- Flexible wiper on a robot vacuum's brush roller. It flicks dirt from hard floor and carpet into the suction opening.
- Datum: the roller's axis. The floor is 19 mm from it; the tunnel round the roller has a radius of 21.5 mm. Below, the roller looks out through a guard's opening, 38 mm wide and centred on the axis; its upper edges lie 9 mm below the axis, so 21 mm from it.
- Held by a core 22 mm in diameter and 144 mm long, with T-slots open at both ends. The slot's foot is 4.6 mm wide, from 6.3 to 8.5 mm from the axis; its mouth is 2.2 mm wide.
- End caps of 25 mm diameter close the slots after fitting.
- Turns at 1,090 rpm, always one way, anticlockwise as seen from its driven end, and strikes the floor once a turn.
- Meets grit, damp and hair.
- Two per robot, 120,000 a year.

The section is the same from end to end and the slot is open at the core's ends, so this is an extrusion cut to length. EPDM stands damp and constant bending.

- **Foot:** 4.4 x 2 mm, with 0.1 mm of play all round, so it slides in by hand. It reaches 1.1 mm behind the slot's lip on each side, and needs no glue. Extruded rubber of this width varies by about 0.35 mm either way, and a foot wider than the slot jams, so order it at 3.9 to 4.6 mm wide. The narrowest still reaches 0.85 mm behind each lip. The foot's thickness and the neck, both 2 mm in gaps of 2.2 mm, vary by about 0.2 mm, so hold them to 1.8 to 2.2 mm.
- **Reach:** the tip runs at a radius of 20.5 mm. The floor bends it by 1.5 mm. 1 mm stays free to the tunnel, and 0.5 mm to the guard's edges. That is as drawn, with 12 mm from the foot's shoulders to the tip. Extruded rubber varies by about 0.5 mm either way there, and the spin draws the foot out by its 0.1 mm of play, so the longest blade would rub on the guard. Order it at 11.3 to 12.3 mm: the longest then clears the guard by 0.2 mm, and the floor still bends the shortest by 0.8 mm.
- **Blade:** it thins from 2 mm at the core to about 1 mm at the tip, so the bend spreads along it and doesn't gather at the core. Its tip leans forward, the way the roller turns. The foot also fits the other way round, and the bare core is the same from both ends. So check that both blades lean the same way round, and put the driven cap on the end from which they lean anticlockwise.
- **Length:** 143.6 mm, 0.2 mm short of the core at each end, so the caps don't squeeze it. Rubber cut to this length varies by about 1.3 mm either way, so make 143.6 mm the upper limit and order it at 141 to 143.6 mm.

The part in CadQuery (millimetres):

```python
"""Roller blade."""

import cadquery as cq

ROLLER_R = 20.5
CORE_R = 11
CORE_HALF = 72

# The blade's flanks start at y = -1 and 1, 0.5 before the end of the foot's neck
neck_end = CORE_R + 1
flank_low = -1 + 0.5 * (1 - 0.6) / (15 - (CORE_R + 0.5))
flank_high = 1 - 0.5 * (1 - 0.8) / (14.8 - (CORE_R + 0.5))

blade_section = [
    # The blade's T-shaped foot, on +x.
    (8.4, 1),
    (8.4, 2.2),
    (6.4, 2.2),
    (6.4, -2.2),
    (8.4, -2.2),
    (8.4, -1),
    (neck_end, -1),
    # The blade
    (neck_end, flank_low),
    (15, -0.6),
    (ROLLER_R - 0.05, 1.2),
    (ROLLER_R - 0.45, 2.1),
    (14.8, 0.8),
    (neck_end, flank_high),
    (neck_end, 1),
]

result = cq.Workplane("XY").polyline(blade_section).close().extrude(CORE_HALF - 0.2, both=True)
```
